The two forks of a pallet truck are joined by an upright heel plate, and the lift linkage tries to spread their tips. This part ties the forks together across the plate's front face, which is at x = 12 from the fork face. Near each fork a shaft pushes forward with up to 47 kN, 20 mm outboard of the fork's centreline. The part ends against ribs whose inner faces are at y = ±263, and shaft lugs are welded under it at y = ±233. With the forks down, levers below reach z = 136; a fixed lug above has its underside at z = 283, and the forks rise 115 mm toward it. A bulkhead stands at x = 66. A sensor lead with a 12 mm plug passes up the plate at y = ±100. The yearly need is 200.

The moment that spreads the forks is 47 kN × 20 mm = 0.94 kNm, and it lies in the horizontal plane. So the beam is a flat bar with its depth along x: 50 mm deep, 20 thick and 526 long, laser-cut from S355 plate and welded to the heel plate and both ribs.

Height is tight. At full lift the fixed lug's underside corresponds to z = 168, and the levers reach 136. A 20 mm bar from z = 143 to 163 keeps 5 mm above and 7 below.

Two notches, 22 wide and 13 deep with 8 mm corners, let the leads and their plugs pass. They leave 37 mm of depth, so the section modulus is 20 × 37² / 6 = 4,560 mm³ and the stress about 206 MPa, without any help from the heel plate.

The part in CadQuery (millimetres):

```python
"""Heel beam. Keeps the push rods' thrust from spreading the forks.

x = 0 is the fork face; z = 0 is the beam's underside, which lies 143 above the floor."""

import cadquery as cq

FORK_W = 170
FORK_Y = 190
HEEL_T = 12
BEAM_X1 = 62
BEAM_T = 20
CLIPS = ((-100, 290, -1), (100, 290, 1), (-300, 190, -1))
LUG_T = 12
RIB_Y = FORK_Y + (FORK_W - LUG_T) / 2

beam = (
    cq.Workplane("XY", origin=(HEEL_T, 0, 0))
    .box(BEAM_X1 - HEEL_T, 2 * RIB_Y - LUG_T, BEAM_T, centered=(False, True, False))
)
for y, _, _ in CLIPS[:2]:  # the tip sensors' leads pass here
    notch = (
        cq.Workplane("XY", origin=(0, y, 0))
        .box(HEEL_T + 13, 22, BEAM_T, centered=(False, True, False))
        .edges("|Z")
        .fillet(8)
    )
    beam = beam.cut(notch)

result = beam
```
